On a robot's shoulder, a cable bundle of 14 mm leaves the turret's flank and enters the swinging arm on the shoulder axis. This part carries it across and holds its cover.

Positions are forward and up from the shoulder axis, in mm; distances outward count from the flank's machined face.
- Flank: three M6 threads at (−277, −251), (−280, −194), (−200, −251); cable opening of 68 at (−238, −217).
- Turret round the flank: its rear side starts at −311 and leans forward by 22° on the way outward; its top is a facet that falls 15° to the rear from (−224, −155). The part runs on flush with both.
- Arm: its hub ends 16 outward. A felt ring 82/94, 5 thick, on the hub must run against this part, squeezed to 4.
- When the arm touches its rear stop, its flank stands up to 22 outward near (−175, −107); keep 3 clear.
- Cover: joint face 28 outward, three M6 screws at (−159, −243), (−74, −163), (14, −96).
- Cable clip: M5 at (−114, −135).
- Chips and dust; light loads.
- 1,500 a year.

The bundle has to pass from a face at 0 to a hub 16 mm further out, past a swinging arm. That gives a thick foot on the flank and an 8 mm plate rising to the axis. A sand casting in A356 makes both in one piece, and its two joint faces are milled. The foot's upper and front sides narrow from the plate to the flank, by 1.5° or 0.5 mm over those 20 mm; if they widened by only 0.2 mm, the pattern would tear the sand there. Behind (−224, −155) the top must still meet the turret's facet, so there the draft is added outward: the top starts flush at the flank and stands 0.7 mm proud at the cover's joint, 28 mm out. The cover's edge must be raised by the same 0.7 mm there, which I ask of its designer.

The foot is 28 mm thick, with a 68 mm hole that continues the flank's opening. Three M6 screws pass through it.

Round the shoulder axis the plate ends in an eye of 48 mm radius with a 76 mm hole. The felt ring, 82 to 94 mm, therefore runs wholly on metal. A sand-cast face can stray by most of the 1 mm that the ring is squeezed. The eye's inner side is therefore milled too, 20 mm out, in the same clamping as the foot's face; the casting carries 2 mm more there for the cutter.

The plate's inner side lies 20 mm out, and the arm's flank reaches 22 mm. I bevel the upper edge there, 6 mm deep and running out 24 mm further in, which leaves 4 mm of air. Lugs outside the cable space take the cover's screws.

The model, in build123d:

```python
"""Shoulder duct, placed as on the robot: x runs forward from the swivel axis, z up from the robot's mounting face, and outward is -y.

The shoulder axis lies at x 150, z 505; the flank's machined face lies at y -180.
"""

import math
from collections import namedtuple
from functools import cache
from typing import NamedTuple
from build123d import *

X, Y, Z = Vector(1, 0, 0), Vector(0, 1, 0), Vector(0, 0, 1)
CUT = Mode.SUBTRACT
DRILL_POINT = 140


def point(way, level, across=(0, 0)):
    """The point at that level on an axis; across gives the other two coordinates, in x, y, z order."""
    a, b = across
    return Vector(level, a, b) if way.X else Vector(a, level, b) if way.Y else Vector(a, b, level)


def frame(way, level, across=(0, 0), x=None, turn=0):
    """The place of a piece whose own z points that way."""
    x = (Y if way.X else X) if x is None else x
    return Location(Plane(point(way, level, across), x_dir=x, z_dir=way)) * Rot(0, 0, turn)


def polar(radius, angle, centre=(0, 0)):
    return centre[0] + radius * math.cos(math.radians(angle)), centre[1] + radius * math.sin(math.radians(angle))


def carried(place, p):
    return (place * Pos(Vector(p))).position


def pointed(place, way):
    return carried(place, way) - place.position


class Holes(NamedTuple):
    """Holes entered at points on a face that looks along way. kind: drill, tap, ream, pin (reamed to its floor in a jig) or flat (a spot face)."""
    way: Vector
    points: list
    d: float
    depth: float
    kind: str = "drill"
    tip: float = DRILL_POINT

    def within(self, place):
        back = place.inverse()
        return self._replace(way=pointed(back, self.way), points=[carried(back, p) for p in self.points])


LEAD_IN = (0.6, 0.6)
Seat = namedtuple("Seat", "way level across d depth cored lead", defaults=[LEAD_IN])  # a bored seat with a lead-in, opened from the cored size
Faced = namedtuple("Faced", "way level")  # all of a casting that lies at this level is milled flat
PIPE = 13.16  # ISO 228 G1/4
PITCH = {3: 0.5, 4: 0.7, 5: 0.8, 6: 1, 8: 1.25, 10: 1.5, 12: 1.75, 16: 2, PIPE: 1.337}  # ISO 261 coarse
CLEARANCE = {3: 3.4, 4: 4.5, 5: 5.5, 6: 6.6, 8: 9, 10: 11, 12: 13.5, 16: 18}  # ISO 273
HEAD = {3: 5.5, 4: 7, 5: 8.5, 6: 10, 8: 13, 10: 16, 12: 18, 16: 24}  # ISO 4762


class Bolts(NamedTuple):
    """Cap screws whose heads look along way; their threads begin at level, grip below the heads."""
    way: Vector
    level: float
    spots: list
    m: int
    length: int
    grip: float

    def at(self, lift):
        return [point(self.way, self.level, s) + self.way * lift for s in self.spots]

    def tapped(self, depth=None):
        return Holes(self.way, self.at(0), self.m, depth or self.length - self.grip + 2 * PITCH[self.m], "tap")

    def clear(self, depth=None):
        return Holes(self.way, self.at(self.grip), CLEARANCE[self.m], depth or self.grip)

    def clear_from_joint(self):
        return Holes(-self.way, self.at(0), CLEARANCE[self.m], self.grip + 1)

    def spot_faces(self, depth, d=None):
        return Holes(self.way, self.at(self.grip + depth), d or HEAD[self.m] + 2, depth, "flat")


SHOULDER_AT = (150, 505)  # forward of the swivel axis, above the mounting face
DRAFT = 1.5
CLIP_TAB = 2
CLIP_SPACER = 10
DECK_Z = 350
FLOOR_Z = 326
TURRET_REAR = -177
TURRET_Y = (-180, 252)
DECK_EDGE = 7
CREASE_Y, FLANK_LEAN, SOLE_RISE, FACET_X, FACET_FALL = -150, 22, 20, -74, 15  # flank and facet run on over the cable duct, whose sole rises outward
DUCT_Y = (TURRET_Y[0], -200, -260)
DUCT_T = 8
CABLE_WAY = 68
DUCT_R = 48
EYE_STOCK = 2  # on the eye's inner side, which is milled for the arm's felt ring
DUCT_INLET = (-88, 288)
DUCT_SOLE = 224
DUCT_ANKLE = (-16, 282)
DUCT_KNEE = (184, 434)
DUCT_SCOOP = (38, 115, 24, 6)  # in its inner side: from, to along its upper edge, wide, deep
DUCT_BOLTS = Bolts(-Y, DUCT_Y[0], [(-127, 254), (-130, 311), (-50, 254)], 6, 40, DUCT_Y[0] - DUCT_Y[1] + DUCT_T)
DUCT_COVER_BOLTS = Bolts(-Y, DUCT_Y[1] - DUCT_T, [(-9, 262), (76, 342), (164, 409)], 6, 20, 12)


def revolved(profile, place=Location(), rounds=()):
    """A solid of revolution from (diameter, height) corners; rounds: (corner number, radius)."""
    with BuildPart() as part:
        with BuildSketch(Plane.XZ) as half:
            Polygon(*[(d / 2, z) for d, z in profile], align=None)
            for k, radius in rounds:
                fillet(half.vertices().sort_by_distance((profile[k][0] / 2, profile[k][1], 0))[0], radius)
        revolve(axis=Axis.Z)
    return part.part.moved(place)


def rod(way, d, start, end, across=(0, 0)):
    a, b = point(way, start, across), point(way, end, across)
    return Solid.make_cylinder(d / 2, (b - a).length, Plane(a, z_dir=b - a))


def prism(sketch, way, start, end, draft=0, crown=0):
    """A sketch, drawn in the other two coordinates, extruded along an axis; crown rounds its far edge."""
    plane = Plane.YZ.offset(start) if way.X else Plane.XZ.offset(-start) if way.Y else Plane.XY.offset(start)
    run = point(way, end) - point(way, start)
    with BuildPart() as part:
        with BuildSketch(plane):
            add(sketch)
        extrude(amount=run.dot(plane.z_dir))
        if draft:
            sides = [f for f in part.faces() if abs(f.normal_at().dot(way)) < 0.5]
            add(part.solid().draft(sides, Plane(point(way, start), z_dir=run), draft), mode=Mode.REPLACE)
        if crown:
            fillet(part.faces().sort_by(Axis((0, 0, 0), run))[-1].outer_wire().edges(), crown)
    return part.part


def filleted(spots, inset=0):
    """A polygon of (x, y, radius) corners, given anticlockwise; inset moves its sides inward."""
    loop = [Vector(x, y) for x, y, _ in spots]
    inward = [Z.cross(b - a).normalized() for a, b in zip(loop[-1:] + loop, loop + loop[:1])]
    loop = [p + (m + n) * inset / (1 + m.dot(n)) for p, m, n in zip(loop, inward, inward[1:])]
    with BuildSketch() as sketch:
        Polygon(*loop, align=None)
        for corner, (*_, radius) in zip(loop, spots):
            if radius:
                fillet(sketch.vertices().sort_by_distance(corner)[0], radius)
    return sketch.sketch


def link(a, ra, b, rb):
    """Two circles and their common tangents."""
    way = math.degrees(math.atan2(b[1] - a[1], b[0] - a[0]))
    side = math.degrees(math.acos((ra - rb) / math.dist(a, b)))
    with BuildSketch() as sketch:
        with BuildLine():
            ThreePointArc(polar(ra, way + side, a), polar(-ra, way, a), polar(ra, way - side, a))
            Line(polar(ra, way - side, a), polar(rb, way - side, b))
            ThreePointArc(polar(rb, way - side, b), polar(rb, way, b), polar(rb, way + side, b))
            Line(polar(rb, way + side, b), polar(ra, way + side, a))
        make_face()
    return sketch.sketch


def drilled(feature):
    """Diameter and depth of the drill that goes ahead of a tap or reamer."""
    if feature.kind == "tap":
        return round(feature.d - PITCH[feature.d] + 0.001, 1), feature.depth + 2 * PITCH[feature.d]
    return (round(20 * feature.d) / 20 - 0.2, feature.depth + (feature.kind == "ream")) if feature.kind in ("ream", "pin") else (feature.d, feature.depth)


def machine(*features):
    """Cuts holes and seats into the piece being built."""
    for f in features:
        if isinstance(f, Holes):
            d, depth = drilled(f)
            tip = 0 if f.kind == "flat" else d / 2 / math.tan(math.radians(f.tip / 2))
            pilot = [(d, -f.depth), (d, -depth)] if depth > f.depth else []
            tool = revolved([(0, 0), (f.d, 0), (f.d, -f.depth), *pilot, (0, -depth - tip)])
            add([tool.moved(Location(Plane(p, z_dir=f.way))) for p in f.points], mode=CUT)
        elif isinstance(f, Seat):
            add(revolved([(0, 0), (f.d + 2 * f.lead[0], 0), (f.d, -f.lead[1]), (f.d, -f.depth), (0, -f.depth)], frame(f.way, f.level, f.across)), mode=CUT)


def slope(angle):
    return math.tan(math.radians(angle))


def flank_x(y):
    """The rear wall, with its draft, and beyond the crease the flank."""
    return TURRET_REAR + abs(max(y, CREASE_Y)) * slope(DRAFT) + max(CREASE_Y - y, 0) * slope(FLANK_LEAN)


def facet_z(x):
    return DECK_Z - (FACET_X - x) * slope(FACET_FALL)


def duct_heel(y, out=0):
    """The rear corners of the duct at that level: flush with the turret's flank, and as high over its facet as at the cover's joint. out moves rear and sole outward, to make up for an inset."""
    rear, sole = flank_x(y) - out, DUCT_SOLE + (DUCT_Y[0] - y) * slope(SOLE_RISE) - out
    return [(rear, facet_z(rear) + DUCT_CREST[1] - facet_z(DUCT_CREST[0]), DECK_EDGE), (rear, sole, 14), (DUCT_ANKLE[0], sole, 10)]


DUCT_INSTEP = (FACET_X, DECK_Z)  # where the duct's upper edge begins to rise
DUCT_RISE = math.degrees(math.atan2(SHOULDER_AT[1] - DECK_Z, SHOULDER_AT[0] - FACET_X) + math.asin(DUCT_R / math.dist(DUCT_INSTEP, SHOULDER_AT)))
DUCT_DRAWN = (DUCT_Y[0] - DUCT_COVER_BOLTS.level) * slope(DRAFT)  # what the draft takes off a side between the cover's joint and the flank
DUCT_CREST = polar(DUCT_DRAWN / math.sin(math.radians(DUCT_RISE - FACET_FALL)), DUCT_RISE, DUCT_INSTEP)  # the instep at the joint: the top stands so much over the facet, and ends flush with it at the flank


def duct_outline(y, inset=0):
    fall = math.degrees(math.atan2(DUCT_KNEE[1] - SHOULDER_AT[1], DUCT_KNEE[0] - SHOULDER_AT[0]) + math.acos(DUCT_R / math.dist(DUCT_KNEE, SHOULDER_AT)))
    with BuildSketch() as sketch:
        tip = polar(DUCT_R / math.cos(math.radians(DUCT_RISE + 90 - fall) / 2), (fall + DUCT_RISE + 90) / 2, SHOULDER_AT)
        add(filleted([(*DUCT_CREST, 14), *duct_heel(y), (*DUCT_ANKLE, 14), (*DUCT_KNEE, 60), (*tip, DUCT_R - inset)], inset))
    return sketch.sketch


def along_y(sections, ruled=False):
    """A loft through (level, outline) sections."""
    with BuildPart() as part:
        for y, outline in sections:
            with BuildSketch(Plane.XZ.offset(-y)):
                add(outline)
        loft(ruled=ruled)
    return part.part


def duct_lugs(end):
    return [prism(link(spot, 9, polar(9, inward, spot), 11), Y, DUCT_COVER_BOLTS.level, end, DRAFT) for spot, inward in zip(DUCT_COVER_BOLTS.spots, (180, 127, 127))]


def duct_scoop():
    """Room for the lower arm's flank when it leans back into its buffer."""
    start, end, wide, deep = DUCT_SCOOP
    a, b = (polar(deep, DUCT_RISE + 90, polar(run, DUCT_RISE, DUCT_INSTEP)) for run in (start, end))
    return along_y([(DUCT_Y[1] - depth, link(a, radius, b, radius)) for depth, radius in ((deep, deep), (0, deep + wide))], ruled=True)


@cache
def shoulder_duct_skin():
    joint, drawn_in = DUCT_COVER_BOLTS.level, DUCT_T * slope(DRAFT)
    with BuildPart() as skin:
        add(along_y([(joint, duct_outline(joint)), (DUCT_Y[1], duct_outline(DUCT_Y[1], drawn_in))], ruled=True))
        add(along_y([(y, filleted([(*DUCT_CREST, 14), *duct_heel(y, out), (DUCT_ANKLE[0], FLOOR_Z - 4, 10)], inset))
                     for y, inset, out in zip(DUCT_Y, (DUCT_DRAWN, drawn_in), (DUCT_DRAWN, 0))], ruled=True))
        add(revolved([(0, -2), (2 * DUCT_R - 1, -2), (2 * DUCT_R - 1.3, EYE_STOCK), (0, EYE_STOCK)], frame(Y, DUCT_Y[1], SHOULDER_AT)))
        add(duct_lugs(DUCT_Y[1]))
        add(duct_scoop(), mode=CUT)
    return skin.part


@cache
def shoulder_duct_room():
    with BuildPart() as room:
        add(rod(Y, CABLE_WAY, DUCT_COVER_BOLTS.level - 5, DUCT_Y[0] + 5, DUCT_INLET))
        add(rod(Y, CABLE_WAY + 8, DUCT_COVER_BOLTS.level - 5, DUCT_Y[1] + 5, SHOULDER_AT))
    return room.part


SHOULDER_CLIP = Bolts(-Y, DUCT_COVER_BOLTS.level, [(36, 370)], 5, 20, CLIP_TAB + CLIP_SPACER)  # on a spacer
SHOULDER_DUCT_CUTS = [Faced(-Y, DUCT_COVER_BOLTS.level), DUCT_COVER_BOLTS.tapped(DUCT_T + 4), SHOULDER_CLIP.tapped(DUCT_T + 2), Faced(Y, DUCT_Y[0]),
                      Holes(Y, [point(Y, DUCT_Y[1] + EYE_STOCK, SHOULDER_AT)], 2 * DUCT_R + 4, EYE_STOCK, "flat")]  # the felt ring runs on this face

with BuildPart() as duct:
    add(shoulder_duct_skin())
    add(shoulder_duct_room(), mode=CUT)
    machine(*SHOULDER_DUCT_CUTS, DUCT_BOLTS.clear())

result = duct.part
```
